This gear is the last stage of a walking exoskeleton's joint drive: it turns the hub at 1/3.5 of the speed of a straight bevel pinion with 12 stub teeth (module 2, 20° pressure angle, addendum 0.8 module, profile shift +0.3). The datum is the hub's flange face. From it rises a 30 mm pilot; the flange has six M6 threads evenly spaced on a 45 mm circle and two opposite 5 mm dowels on the same circle, each midway between two threads. The pinion's axis crosses the hub's at right angles, 19 mm above the datum. The case round the gear is 86 mm in bore, and its lid begins 13 mm above the datum. A stop lug reaching 29.3 mm from the axis is clamped on top by two of the screws. The joint swings up to 138° in grease, at 32 N m for long and 125 N m briefly. We need 480 a year.

A ratio of 3.5 on 12 teeth asks for 42, so the pitch diameter is 84 mm. The outside comes to 84.5 mm, which leaves about 0.7 mm to the case all round. The profile shift is −0.3, to match the pinion.

The teeth are 13 mm wide, 0.3 of the 43.7 mm cone distance; further in, they would only get thinner. At their mean radius of 35.7 mm, 125 N m is 3.5 kN. That calls for hard flanks on a tough core, hence 16MnCr5, case-hardened.

The blank is turned and the tooth gaps are milled with a ball cutter, which also leaves a round root. Bore and back are ground after hardening, since they set the mesh, and the gear is then lapped with its own pinion.

Inside the teeth the gear drops to a web 4.5 mm thick. The toe of the teeth starts at 29.7 mm radius, so the lug's foot and the M6 heads, which reach 27.5 mm, sit within it. The screw holes are 6.6 mm and the dowel holes 5.1 mm.

The part in build123d (millimetres):

```python
"""Ring gear. z runs along the hub's axis; the datum, the hub's flange face, lies at z = 17."""

import math
from build123d import *

CLEAR = {2: 2.4, 2.5: 2.7, 3: 3.4, 4: 4.5, 5: 5.5, 6: 6.6, 8: 8.5}
LEAD_IN = 0.5
STACK_Z = 36  # pinion's axis
HUB_PILOT_D = 30
BOLT_R = 22.5
HUB_BOLTS = [(BOLT_R * math.cos(math.radians(a)), BOLT_R * math.sin(math.radians(a))) for a in range(0, 360, 60)]
HUB_DOWELS = [(0, BOLT_R), (0, -BOLT_R)]
MODULE, PINION_TEETH, GEAR_TEETH, PRESSURE_ANGLE, FACE_WIDTH = 2, 12, 42, 20, 13
ADDENDUM, SHIFT, BACKLASH = 0.8, 0.3, 0.16
CONE = MODULE / 2 * math.hypot(PINION_TEETH, GEAR_TEETH)
GEAR_Z = 17
GEAR_WEB_Z = 21.5
CUT = Mode.SUBTRACT


def polar(r, angle):
    return r * math.cos(math.radians(angle)), r * math.sin(math.radians(angle))


def legs(corners):
    """A path through corners (x, y, radius), as straights and arcs: (x, y, heading, length, curvature)."""
    out, here = [], corners[0][:2]
    for a, b, c in zip(corners, corners[1:], [*corners[2:], None]):
        heading = math.atan2(b[1] - a[1], b[0] - a[0])
        bend = math.remainder(math.atan2(c[1] - b[1], c[0] - b[0]) - heading, math.tau) if c and len(b) > 2 else 0
        back = b[2] * math.tan(abs(bend) / 2) if bend else 0
        start = (b[0] - back * math.cos(heading), b[1] - back * math.sin(heading))
        if math.dist(here, start) > 1e-6:
            out.append((*here, heading, math.dist(here, start), 0))
        here = start
        if back:
            out.append((*start, heading, abs(bend) * b[2], math.copysign(1 / b[2], bend)))
            here = (b[0] + back * math.cos(heading + bend), b[1] + back * math.sin(heading + bend))
    return out


def along(path, s, left=0):
    """The place and heading at the distance s along a path, so far to its left."""
    for k, (x, y, heading, run, curve) in enumerate(path):
        if s <= run or k == len(path) - 1:
            break
        s -= run
    to = heading + curve * s
    if curve:
        x, y = x + (math.sin(to) - math.sin(heading)) / curve, y - (math.cos(to) - math.cos(heading)) / curve
    else:
        x, y = x + s * math.cos(to), y + s * math.sin(to)
    return x - left * math.sin(to), y + left * math.cos(to), to


def path_edges(path, left=0):
    points = [[along([leg], f * leg[3], left)[:2] for f in (0, 0.5, 1)] for leg in path]
    return [Edge.make_three_point_arc(*p) if leg[4] else Edge.make_line(p[0], p[2]) for leg, p in zip(path, points)]


def outline(corners):
    """A face inside corners (x, y) or (x, y, radius)."""
    path = legs([corners[-1][:2], *corners, corners[0], corners[1][:2]])
    first = 2 if len(corners[0]) > 2 and corners[0][2] else 1
    return Face(Wire(path_edges(path[first:-1])))


def holes(points, d, z0, z1, plane=Plane.XY, mode=CUT):
    with Locations(*[plane.location * Pos(x, y, (z0 + z1) / 2) for x, y in points]):
        Cylinder(d / 2, abs(z1 - z0), mode=mode)


def spin(profile, mode=Mode.ADD):
    """Revolves a profile of (r, z) about z."""
    revolve(Plane.XZ.location * outline(profile), Axis.Z, mode=mode)


def pitch_angle(teeth):
    return math.asin(MODULE * teeth / 2 / CONE)


def on_cone(teeth, distance, height):
    """(r, z) of a point so far from the apex along the pitch cone, and so high above it at the heel's scale. The apex is the origin."""
    d, h = pitch_angle(teeth), height * distance / CONE
    return distance * math.sin(d) + h * math.cos(d), -distance * math.cos(d) + h * math.sin(d)


def tooth_flank(teeth):
    """One side of a tooth gap at the heel, a spherical involute from root to tip: (across, above the pitch cone); and the root's centre and radius."""
    d, pressure = pitch_angle(teeth), math.radians(PRESSURE_ANGLE)
    base, shift = math.asin(math.sin(d) * math.cos(pressure)), SHIFT if teeth == PINION_TEETH else -SHIFT
    roll = lambda g: math.acos(math.cos(g) / math.cos(base)) / math.sin(base) - math.acos(math.tan(base) / math.tan(g))
    half = (math.pi / 2 - 2 * shift * math.tan(pressure) + BACKLASH / 2 / MODULE) / teeth
    low, high = max(base + 0.001, d - MODULE / CONE), d + (ADDENDUM + shift + 0.1) * MODULE / CONE
    flank = []
    for k in range(9):
        g = low + (high - low) * (k / 8) ** 1.5
        p = Vector(*polar(math.sin(g), math.degrees(half + roll(g) - roll(d))), math.cos(g))
        reach = CONE / (p.X * math.sin(d) + p.Z * math.cos(d))
        flank.append((p.Y * reach, (p.X * math.cos(d) - p.Z * math.sin(d)) * reach))
    lean = math.atan2(flank[1][0] - flank[0][0], flank[1][1] - flank[0][1])
    return flank, flank[0][1] + flank[0][0] * math.tan(lean), flank[0][0] / math.cos(lean)


def tooth_gaps(teeth, first, apex, run_out):
    """All gaps of a straight bevel gear; they taper toward the apex."""
    flank, centre, radius = tooth_flank(teeth)
    sections = []
    for distance in (CONE - FACE_WIDTH - 2, CONE + run_out):
        def at(across, height):
            r, z = on_cone(teeth, distance, height)
            return Vector(r, across * distance / CONE, z + apex)
        sides = [[at(way * t, h) for t, h in flank] for way in (1, -1)]
        over = [at(way * (flank[-1][0] + 0.5), flank[-1][1] + 1.5) for way in (1, -1)]
        sections.append(Wire([Edge.make_three_point_arc(sides[1][0], at(0, centre - radius), sides[0][0]), Edge.make_spline(sides[0]), Edge.make_line(sides[0][-1], over[0]),
                              Edge.make_line(*over), Edge.make_line(over[1], sides[1][-1]), Edge.make_spline(sides[1][::-1])]))
    gap = Solid.make_loft(sections, ruled=True)
    return [Rot(0, 0, first + k * 360 / teeth) * gap for k in range(teeth)]


def gear_profile():
    tip, toe, bore = (ADDENDUM - SHIFT) * MODULE, CONE - FACE_WIDTH, HUB_PILOT_D / 2
    (heel_r, heel_z), (toe_r, toe_z) = on_cone(GEAR_TEETH, CONE, tip), on_cone(GEAR_TEETH, toe, tip)
    return [(bore, GEAR_Z + LEAD_IN), (bore + LEAD_IN, GEAR_Z), (heel_r, GEAR_Z), (heel_r, heel_z + STACK_Z), (toe_r, toe_z + STACK_Z), (toe_r, GEAR_WEB_Z), (bore, GEAR_WEB_Z)]


with BuildPart() as gear:
    spin(gear_profile())
    add(tooth_gaps(GEAR_TEETH, 90, STACK_Z, 3), mode=CUT)
    holes(HUB_BOLTS, CLEAR[6], GEAR_Z, GEAR_WEB_Z)
    holes(HUB_DOWELS, 5.1, GEAR_Z, GEAR_WEB_Z)

result = gear.part
```
